This plate is the backbone of a small camera quadcopter. Motors and electronics hang under it and the battery lies on top. Positions are in mm from its centre, nose to -y.

- Four motors at (±33.6, ±33.6), each with four M2 threads on a 9 mm circle. A 3.3 mm clip and the shaft end stand up to 1.3 mm proud of each motor's face.
- Five columns with M2 threads at (±25.5, 0), (0, ±25.5) and (0, 47.7).
- A control board on four M2 screws, on a square of 25.5 to 26.5 mm turned 45°. Boards with 16 and 20 mm squares should fit too.
- A strap, 10 × 1.6 mm, round a pack that may lie either way.
- Antenna leads pass down at (0, 35), two 2.4 mm battery leads through the rear left arm.
- A 9 g motor and propeller see 50 g in a tumble.
- Low mass, and little cover over the 50 mm rotor discs.
- The shop can't cut fibre laminates.
- 1,500 a year.

Stiffness at low mass decides this plate. With laminate ruled out, I mill it from 2 mm 7075-T6 sheet.

Each arm is two struts round a triangular window, which lets air through and passes the battery leads at the rear. Pockets and grooves 1.5 mm deep from below leave a 0.5 mm floor, with rims of about 0.9 mm and full thickness at the screws. An arm's four rims alone have a section modulus of 2.4 mm³. The motor's 4.4 N at 50 g, 30 mm out, gives 55 MPa, far below yield.

A 4.2 mm hole at each motor clears clip and shaft end. The board's holes are slots 0.7 mm longer than wide, to take both ends of its range, and 2.2 mm holes, like the other M2 holes, serve the smaller squares. Holes of 2 mm would be too tight: an M2 screw measures up to 1.98 mm, which would leave 0.02 mm, and a slightly small hole would stop it. At 2.2 mm, 0.6 mm of metal stays between neighbours. Four slots of 12.5 × 2 mm let the strap run either way. A 6 × 3.2 mm slot takes the antenna leads. There is an 11 mm hole in the centre.

The part in CadQuery (millimetres):

```python
"""Main plate."""

import math
import cadquery as cq

M2_CLEAR = 2.2
MOTOR_XY = 33.6
COLUMN_R, TAIL_Y = 25.5, 47.7
COLUMNS = [(COLUMN_R, 0), (-COLUMN_R, 0), (0, -COLUMN_R), (0, COLUMN_R), (0, TAIL_Y)]
STACK_R = 25.5 / math.sqrt(2)  # the standard 25.5 mm square, turned 45 degrees
PLATE_T = 2.0
FRONT_ARM = [(29.8, -36.9, 2), (33.6, -42.3, 2.4), (37.2, -37.2, 5), (42.3, -33.6, 2.4), (37.2, -30, 5), (35, -26.3, 2.4),
             (29.7, -26.8, 3), (17.8, -13.1, 6), (18.2, -4.6, 6), (28, -1.9, 1.8)]
PLATE_EDGE = [(1.6, -28.6, 2), (3.6, -27.2, 2), *FRONT_ARM, *[(x, -y, r) for x, y, r in FRONT_ARM[::-1]], (6.5, 28.9, 1.5), (2.3, 50.2, 2.2)]
FRONT_WINDOW = [(12.6, -15.3, 3.2), (5.4, -23.1, 3.2), (26.2, -30.2, 0.9)]
REAR_WINDOW = [(11.3, 15, 1.2), (28.2, 31.9, 0.9), (8.2, 25.2, 1.5)]
MOTOR_CIRCLE, MOTOR_RELIEF = 9.0, 4.2  # standard motor face: four M2 on a 9 mm circle
PLATE_BORE = 11.0
SPARE_SQUARES, SPARE_D = (16.0, 20.0), M2_CLEAR  # standard board patterns
STACK_SLOT = 0.7  # takes boards of 25.5 to 26.5 mm
STRAP_SLOT_R, STRAP_SLOT_L, STRAP_SLOT_W = 14.8, 12.5, 2.0
COAX_SLOT_Y, COAX_SLOT_L, COAX_SLOT_W = 35.0, 6.0, 3.2
POCKET_FLOOR, POCKET_CORNER = 0.5, 1.4
CENTRE_POCKET = [(6.5, -5.2), (12.8, -7.8), (12.8, 7.8), (6.5, 5.2)]  # one of four
COLUMN_POCKETS = [[(2.7, -16.8), (2.7, -24), (6.3, -24), (7.8, -16.8)], [(2.7, 16.8), (9.6, 16.8), (6.9, 25.5), (2.7, 25.5)]]
TAIL_POCKET = [(3.4, 39), (2.2, 45.3), (-2.2, 45.3), (-3.4, 39)]
GROOVES = [((17.7, -17.1), (29, -29.7), 3.0), ((9.8, -27.1), (25.4, -32.7), 2.7), ((16.5, 16.2), (29.1, 29.6), 2.8), ((11, 28.4), (25.8, 33.4), 1.9),
           ((3.6, 29), (3.4, 35.6), 1.7)]  # from, to, width: along the four struts and beside the tail's slot


def both_sides(half):
    return [*half, *[(-x, y, r) for x, y, r in half[::-1]]]


def rounded(corners):
    """A closed outline through corners (x, y, radius)."""
    points = [cq.Vector(x, y, 0) for x, y, _ in corners]
    outline = cq.Workplane("XY")
    for k, (here, (_, _, r)) in enumerate(zip(points, corners)):
        back, on = (points[k - 1] - here).normalized(), (points[(k + 1) % len(points)] - here).normalized()
        half = back.getAngle(on) / 2
        start, end = here + back * (r / math.tan(half)), here + on * (r / math.tan(half))
        middle = here + (back + on).normalized() * (r / math.sin(half) - r)
        outline = outline.lineTo(start.x, start.y) if k else outline.moveTo(start.x, start.y)
        outline = outline.threePointArc((middle.x, middle.y), (end.x, end.y))
    return outline.close()


def plate_pocket(corners):
    return rounded([(x, y, POCKET_CORNER) for x, y in corners]).extrude(PLATE_T - POCKET_FLOOR)


plate = rounded(both_sides(PLATE_EDGE)).extrude(PLATE_T)
for window in (FRONT_WINDOW, REAR_WINDOW):
    opening = rounded(window).extrude(PLATE_T)
    plate = plate.cut(opening).cut(opening.mirror("YZ"))

plate = (
    plate
    .polarArray(STRAP_SLOT_R, 0, 360, 4).slot2D(STRAP_SLOT_L, STRAP_SLOT_W, 90).cutBlind(PLATE_T)
    .polarArray(STACK_R + STACK_SLOT / 2, 0, 360, 4).slot2D(STACK_SLOT + M2_CLEAR, M2_CLEAR).cutBlind(PLATE_T)
    .pushPoints([(0, COAX_SLOT_Y)]).slot2D(COAX_SLOT_L, COAX_SLOT_W, 90).cutBlind(PLATE_T)
    .pushPoints([(0, 0)]).circle(PLATE_BORE / 2).cutBlind(PLATE_T)
    .pushPoints(COLUMNS).circle(M2_CLEAR / 2).cutBlind(PLATE_T)
)
for square in SPARE_SQUARES:
    plate = plate.rarray(square, square, 2, 2).circle(SPARE_D / 2).cutBlind(PLATE_T)

motor_holes = (
    cq.Workplane("XY")
    .circle(MOTOR_RELIEF / 2)
    .polarArray(MOTOR_CIRCLE / 2, 0, 360, 4).circle(M2_CLEAR / 2)
    .extrude(PLATE_T)
)
for x in (-MOTOR_XY, MOTOR_XY):
    for y in (-MOTOR_XY, MOTOR_XY):
        plate = plate.cut(motor_holes.translate((x, y, 0)))

pockets = cq.Workplane("XY")
for start, end, width in GROOVES:
    (x0, y0), (x1, y1) = start, end
    pockets = (
        pockets.pushPoints([((x0 + x1) / 2, (y0 + y1) / 2)])
        .slot2D(math.dist(start, end) + width, width, math.degrees(math.atan2(y1 - y0, x1 - x0)))
        .extrude(PLATE_T - POCKET_FLOOR)
    )
for corners in COLUMN_POCKETS:
    pockets = pockets.union(plate_pocket(corners))
pockets = pockets.union(pockets.mirror("YZ")).union(plate_pocket(TAIL_POCKET))
for angle in (0, 90, 180, 270):
    pockets = pockets.union(plate_pocket(CENTRE_POCKET).rotate((0, 0, 0), (0, 0, 1), angle))

result = plate.cut(pockets)
```
